- Closes a servo motor's rear and carries its rear bearing, encoder and two connectors. Datum: joint with the main housing; z rearward, y up, from the shaft axis.
- Main housing: bore 49.2, M3 threads at (±23.1, ±14.2), 2.5 dowel at (14, -23.5). Its corners are recessed, at a radius of 5.5 about (±22.3, ±22.3), to clear the motor's mounting screws.
- Bearing 26 x 8, z -12.9 to -4.9, free to slide; springs and shim reach z -2.6. 33 N across, 74 N along.
- Connector bases 25.4 square, centred at x ±14.6, z 24.5, resting at y 26.9; M2.5 screws on a 19.8 square.
- Encoder 36 across, held by two M2.5 screws at radius 18.4 through tabs that rest at z 0.5; leads of 1.4 pass beside it.
- Plugs 11.6 x 3.6 and 5.6 x 2.8 pass from the connectors to the front.
- The motor runs on up to 480 V: the power connector's earth lead ends on this part, in a tag under an M3 screw of its own.
- Cover: joint at z 40, spigot 45.37 x 3.5, M3 screws at (±13.4, ±22.9).
- Dust must stay out. 20,000 a year.

One piece has to line up bearing, encoder and connectors, so it is die-cast in A380, turned from both ends and milled for the connector seats.

A 5.5 mm wall divides it. Ahead of the wall, a 31 mm hub holds the bearing in a 26.01 mm seat, in which the outer ring can slide. Behind it, the encoder's room is 42.7 mm across at its floor, which leaves about 3.4 mm at the encoder's sides for the leads. The room's roof is flat, so that the connector screws' holes stay blind and let no dust in.

Two tapered slots in the wall and an oblong port under each connector let the plugs through. The front spigot has a groove that squeezes a 1.5 mm O-ring by a fifth. The screws to main housing, cover and connectors stand outside the seals. The long screws' heads are sunk 3.3 mm, so the cover lies flat over them, and the rear corners are cored out.

The part in FreeCAD (millimetres):

```python
"""Rear housing. z = 0 is the joint with the main housing; a name that ends in _AT is a depth behind the motor's mounting face, which lies HOUSING_L ahead of the joint."""

import math
import FreeCAD as App
import Part
from FreeCAD import Vector

FLANGE = 55
MOUNT_CIRCLE = 63
MOUNT_PITCH = MOUNT_CIRCLE / math.sqrt(2)
LEAD_IN = 0.5  # chamfer of seats and spigots
CAST_R = 0.8  # inside corners of the castings
PITCH = {2.5: 0.45, 3: 0.5, 4: 0.7}
M3_CLEAR, M3_SINK = 3.4, 6
HOUSING_L, HOUSING_DRAFT = 109.5, 0.5
RECESS_R = 4.5
ENTRY_D = 49.2
DOWEL_SPOT = (14, -23.5)
DOWEL_D = 2.5
DOWEL_PLAY = 0.1
DOWEL_HOLE_L = 5
TIE_X = 23.1
TIE_Y = 14.2
REAR_OD = 26
BEARING_W = 8
REAR_BEARING_AT = 96.6
SLIDING_FIT = 0.01  # H6: the rear outer ring follows the shaft as it warms
WAVE_T = 0.3
WAVE_HIGH = 1.5
WAVES = 2
SHIM_T = 0.5
SHIM_AT = REAR_BEARING_AT + BEARING_W + WAVE_HIGH + (WAVES - 1) * WAVE_T
REAR_L, REAR_W, REAR_R, REAR_DRAFT = 40, 54, 1.8, 0.8
RUN_OUT = ((26, 0.3), (32, 6.6), (39, 10))  # radius and depth of the sweep in which the corner recesses end
RUN_OUT_R, RUN_OUT_ROOT_R = 1, 1.2
SPIGOT_L, SPIGOT_PLAY, SPIGOT_LAND = 5, 0.03, 1.5
GROOVE_W = 2
GROOVE_DEEP = 1.2
NOSE_D, NOSE_L, NOSE_BORE = 31, 14.5, 19  # round the rear bearing
ROOM_D, ROOM_DRAFT, ROOM_FLOOR, MOUTH_D, MOUTH_L = 44.8, 1.5, 0.5, 45.4, 3.7  # the encoder's room
ROOF_HIGH, ROOF_DRAFT = 19.6, 0.8  # its flat roof keeps the socket screws' holes blind
SLOT_OUT, SLOT_R, SLOT_DRAFT = 18.7, 1.4, 4.2  # ways for the leads and their plugs through the bearing wall
POWER_WAY, SENSOR_WAY = (45, 13.4, 5.3), (125, 8, 4.5)  # their angle, length and width
PORT_D, PORT_LONGER, PORT_SIDE, PORT_AHEAD, PORT_DEEP, PORT_DRAFT, DISH_D, DISH_DEEP = 11, 3, 11.4, 0.8, 13, 2.7, 19.2, 1.8  # oblong ways up into the sockets, which all plugs pass
POCKETS = ((20.4, -21.4, 7.4, 30, 1.8), (19.8, 20.5, 5.6, 30, 1.7))  # cored corners: x, y, diameter, depth, draft
SEAT_HIGH, SEAT_PLAY, SEAT_THREAD = 26.9, 0.2, 4.3
TIE_SINK = 3.3
TAG_OUT, TAG_ANGLE = 19.7, -5  # the earth lead's own screw
COVER_DRAFT = 2
SEAM_EDGE = 0.3
COVER_X = 13.4
COVER_Y = 22.9
COVER_THREAD = 7
TAB_OUT = 18.4
TAB_ANGLE = -25
SOCKET_AT, SOCKET_SIDE = 134, 14.6
BASE = 25.4
BASE_T = 2.4
BASE_R = 2.5
BASE_PITCH = 19.8


def slope(degrees):
    return math.tan(math.radians(degrees))


def polar(out, degrees, side=0):
    """The point that lies so far out along a ray, and so far to its left."""
    c, s = math.cos(math.radians(degrees)), math.sin(math.radians(degrees))
    return out * c - side * s, out * s + side * c


def corners(x, y):
    return [(x, y), (-x, y), (-x, -y), (x, -y)]


def half_section(points):
    """A closed outline of (radius, z), to be revolved about z."""
    outline = [Vector(r, 0, z) for r, z in points]
    return Part.Face(Part.makePolygon(outline + outline[:1]))


def turn(face):
    return face.revolve(Vector(0, 0, 0), Vector(0, 0, 1), 360)


def rounded_rectangle(length, width, r, z=0):
    """A wire about the z axis, at that height."""
    x, y, k = length / 2, width / 2, r * (1 - math.sqrt(0.5))
    return Part.Wire([
        Part.LineSegment(Vector(x, r - y, z), Vector(x, y - r, z)).toShape(),
        Part.Arc(Vector(x, y - r, z), Vector(x - k, y - k, z), Vector(x - r, y, z)).toShape(),
        Part.LineSegment(Vector(x - r, y, z), Vector(r - x, y, z)).toShape(),
        Part.Arc(Vector(r - x, y, z), Vector(k - x, y - k, z), Vector(-x, y - r, z)).toShape(),
        Part.LineSegment(Vector(-x, y - r, z), Vector(-x, r - y, z)).toShape(),
        Part.Arc(Vector(-x, r - y, z), Vector(k - x, k - y, z), Vector(r - x, -y, z)).toShape(),
        Part.LineSegment(Vector(r - x, -y, z), Vector(x - r, -y, z)).toShape(),
        Part.Arc(Vector(x - r, -y, z), Vector(x - k, k - y, z), Vector(x, r - y, z)).toShape(),
    ])


def oblong(longer, r, z):
    """A wire about the z axis, at that height: two half circles, so far apart along y."""
    h = longer / 2
    return Part.Wire([
        Part.LineSegment(Vector(r, -h, z), Vector(r, h, z)).toShape(),
        Part.Arc(Vector(r, h, z), Vector(0, h + r, z), Vector(-r, h, z)).toShape(),
        Part.LineSegment(Vector(-r, h, z), Vector(-r, -h, z)).toShape(),
        Part.Arc(Vector(-r, -h, z), Vector(0, -h - r, z), Vector(r, -h, z)).toShape(),
    ])


def drill_depth(d, thread):
    """A blind hole is drilled three pitches deeper than its thread."""
    return thread + 3 * PITCH[d]


def tapped(d, thread):
    """The room of a blind tapped hole, from z = 0 downward."""
    core, deep = (d - PITCH[d]) / 2, drill_depth(d, thread)
    return turn(half_section([(0, 0), (0, -deep - core * slope(20)), (core, -deep), (core, -thread), (d / 2, -thread), (d / 2, 0)]))


SEAT_PLANE = App.Placement(Vector(0, SEAT_HIGH, SOCKET_AT - HOUSING_L), App.Rotation(Vector(1, 0, 0), -90))  # of the rear housing; its y points ahead
SEATS = [(SOCKET_SIDE, 0), (-SOCKET_SIDE, 0)]
TABS = [polar(TAB_OUT, TAB_ANGLE), polar(-TAB_OUT, TAB_ANGLE)]
PORT_STEPS = ((DISH_D, 0, SOCKET_SIDE, 0, DISH_DEEP, 3 * PORT_DRAFT), (PORT_D, PORT_LONGER, PORT_SIDE, PORT_AHEAD, PORT_DEEP, PORT_DRAFT))


def recesses(radius):
    """The four corner recesses, round about the mounting holes and open outward."""
    size = FLANGE / 2
    middle = MOUNT_PITCH / 2 - radius + size / 2
    face = Part.Face(rounded_rectangle(size, size, radius))
    return [face.translated(Vector(x, y, 0)) for x, y in corners(middle, middle)]


def rear_skin():
    """The rear housing's outside: a square in which the corner recesses run out."""
    start, middle, end = [Vector(r, 0, z) for r, z in RUN_OUT]
    sweep = turn(Part.Face(Part.Wire([
        Part.Arc(start, middle, end).toShape(),
        Part.LineSegment(end, Vector(end.x, 0, -SPIGOT_L)).toShape(),
        Part.LineSegment(Vector(end.x, 0, -SPIGOT_L), Vector(start.x, 0, -SPIGOT_L)).toShape(),
        Part.LineSegment(Vector(start.x, 0, -SPIGOT_L), start).toShape(),
    ])))
    scoops = []
    for recess in recesses(RECESS_R + HOUSING_L * slope(HOUSING_DRAFT)):
        scoop = sweep.common(recess.translated(Vector(0, 0, -REAR_L)).extrude(Vector(0, 0, 2 * REAR_L)))
        roots = [e for e in scoop.Edges if all(v.Z > 0 for v in e.Vertexes) and e.CenterOfMass.z < end.z - 0.1]
        scoops.append(scoop.makeFillet(RUN_OUT_ROOT_R, roots))

    inset = REAR_L * slope(REAR_DRAFT)
    skin = Part.makeLoft([
        rounded_rectangle(REAR_W - 2 * inset, FLANGE - 2 * inset, REAR_R - inset),
        rounded_rectangle(REAR_W, FLANGE, REAR_R, REAR_L),
    ], True, True)
    sides = [f for f in skin.Faces if f.BoundBox.ZLength > 1]
    skin = skin.cut(scoops)
    rims = []
    for e in skin.Edges:
        point = e.valueAt((e.FirstParameter + e.LastParameter) / 2)
        if 0.1 < point.z < end.z and min(side.distToShape(Part.Vertex(point))[0] for side in sides) < 0.01:
            rims.append(e)
    return skin.makeFillet(RUN_OUT_R, rims)


def rear_nose():
    """The hub of the rear bearing, which reaches into the housing."""
    root = NOSE_D / 2 + (NOSE_L - SPIGOT_L) * slope(COVER_DRAFT)
    nose = turn(half_section([(0, -NOSE_L), (NOSE_D / 2, -NOSE_L), (root, -SPIGOT_L), (ROOM_D / 2, -SPIGOT_L), (ROOM_D / 2, 0), (0, 0)]))
    return nose.makeFillet(CAST_R, [e for e in nose.Edges if isinstance(e.Curve, Part.Circle) and abs(e.Curve.Radius - root) < 0.001])


def rear_room():
    """What is cored from behind: the encoder's room and the four corners."""
    floor = ROOM_D / 2 - (REAR_L - ROOM_FLOOR) * slope(ROOM_DRAFT)
    room = Part.makeCone(floor, ROOM_D / 2, REAR_L - ROOM_FLOOR, Vector(0, 0, ROOM_FLOOR))
    x = -FLANGE / 2
    above = Part.Face(Part.makePolygon([
        Vector(x, ROOF_HIGH - REAR_L * slope(ROOF_DRAFT), 0),
        Vector(x, FLANGE / 2, 0),
        Vector(x, FLANGE / 2, REAR_L),
        Vector(x, ROOF_HIGH, REAR_L),
        Vector(x, ROOF_HIGH - REAR_L * slope(ROOF_DRAFT), 0),
    ])).extrude(Vector(FLANGE, 0, 0))
    room = room.cut(above).removeSplitter()
    room = room.makeFillet(CAST_R, [e for e in room.Edges if e.CenterOfMass.z < ROOM_FLOOR + 0.01])
    pockets = []
    for x, y, d, deep, draft in POCKETS:
        for side in (x, -x):
            pockets.append(Part.makeCone(d / 2 - deep * slope(draft), d / 2, deep, Vector(side, y, REAR_L - deep)))
    return room.fuse(pockets)


def rear_slots():
    high = SPIGOT_L + ROOM_FLOOR + 2 * CAST_R
    inset = high * slope(SLOT_DRAFT)
    slots = []
    for angle, length, width in (POWER_WAY, SENSOR_WAY):
        slot = Part.makeLoft([
            rounded_rectangle(length, width, SLOT_R),
            rounded_rectangle(length - 2 * inset, width - 2 * inset, SLOT_R - inset, high),
        ], True, True)
        x, y = polar(SLOT_OUT, angle)
        place = App.Placement(Vector(x, y, -SPIGOT_L - CAST_R), App.Rotation(Vector(0, 0, 1), angle + 90))
        slots.append(slot.transformed(place.toMatrix()))
    return Part.makeCompound(slots)


def rear_ports():
    """Under each socket a dish gathers the leads, and a hole takes them down into the room."""
    ports = []
    for d, longer, side, ahead, deep, draft in PORT_STEPS:
        bottom, mouth = d / 2 - deep * slope(draft), d / 2 + slope(draft)
        if longer:
            port = Part.makeLoft([oblong(longer, bottom, -deep), oblong(longer, mouth, 1)], True, True)
        else:
            port = Part.makeCone(bottom, mouth, deep + 1, Vector(0, 0, -deep))
        for x in (side, -side):
            ports.append(port.translated(Vector(x, ahead, 0)).transformed(SEAT_PLANE.toMatrix()))
    return ports[0].fuse(ports[1:])


def spigot(bore, length, land):
    """Half section of a spigot for that bore, from z = 0 downward, with an O-ring's groove behind the land."""
    r, floor = (bore - SPIGOT_PLAY) / 2, bore / 2 - GROOVE_DEEP
    return half_section([(0, -length), (r - LEAD_IN, -length), (r, LEAD_IN - length), (r, -land - GROOVE_W), (floor, -land - GROOVE_W), (floor, -land), (r, -land), (r, 0), (0, 0)])


seat, floor = (REAR_OD + SLIDING_FIT) / 2, SHIM_AT + SHIM_T - HOUSING_L
rear = rear_skin().fuse(turn(spigot(ENTRY_D, SPIGOT_L, SPIGOT_LAND))).removeSplitter()
rear = rear.fuse(rear_nose()).removeSplitter()
for hollow in (rear_room(), rear_slots(), rear_ports()):
    rear = rear.cut(hollow)

# seat of the rear bearing and its wave washers
rear = rear.cut(turn(half_section([(0, -NOSE_L), (seat + LEAD_IN, -NOSE_L), (seat, LEAD_IN - NOSE_L), (seat, floor), (NOSE_BORE / 2, floor), (NOSE_BORE / 2, ROOM_FLOOR + 1), (0, ROOM_FLOOR + 1)])))

# register of the cover
rear = rear.cut(turn(half_section([(0, REAR_L - MOUTH_L), (MOUTH_D / 2, REAR_L - MOUTH_L), (MOUTH_D / 2, REAR_L - LEAD_IN), (MOUTH_D / 2 + SEAM_EDGE, REAR_L), (0, REAR_L)])))

# the sockets' seats, open to the sides, with a ridge between them
base = Part.Face(rounded_rectangle(BASE + 2 * (SEAT_PLAY + BASE_R), BASE + 2 * SEAT_PLAY, BASE_R + SEAT_PLAY)).extrude(Vector(0, 0, BASE_T))
for x in (SOCKET_SIDE + BASE_R, -SOCKET_SIDE - BASE_R):
    rear = rear.cut(base.translated(Vector(x, 0, 0)).transformed(SEAT_PLANE.toMatrix()))

holes = []
for x, y in SEATS:
    for dx, dy in corners(BASE_PITCH / 2, BASE_PITCH / 2):
        holes.append(tapped(2.5, SEAT_THREAD).translated(Vector(x + dx, y + dy, 0)).transformed(SEAT_PLANE.toMatrix()))
for x, y in corners(TIE_X, TIE_Y):
    holes.append(Part.makeCylinder(M3_CLEAR / 2, REAR_L, Vector(x, y, 0)))
    holes.append(Part.makeCylinder(M3_SINK / 2, TIE_SINK, Vector(x, y, REAR_L - TIE_SINK)))
for x, y in corners(COVER_X, COVER_Y):
    holes.append(tapped(3, COVER_THREAD).translated(Vector(x, y, REAR_L)))
holes.append(Part.makeCylinder((DOWEL_D + DOWEL_PLAY) / 2, DOWEL_HOLE_L, Vector(*DOWEL_SPOT, 0)))
for d, spots in ((2.5, TABS), (3, [polar(TAG_OUT, TAG_ANGLE)])):  # through the bearing wall
    for x, y in spots:
        holes.append(Part.makeCylinder(d / 2, SPIGOT_L + ROOM_FLOOR + CAST_R, Vector(x, y, -SPIGOT_L)))

result = rear.cut(holes).removeSplitter()
Part.show(result)
```
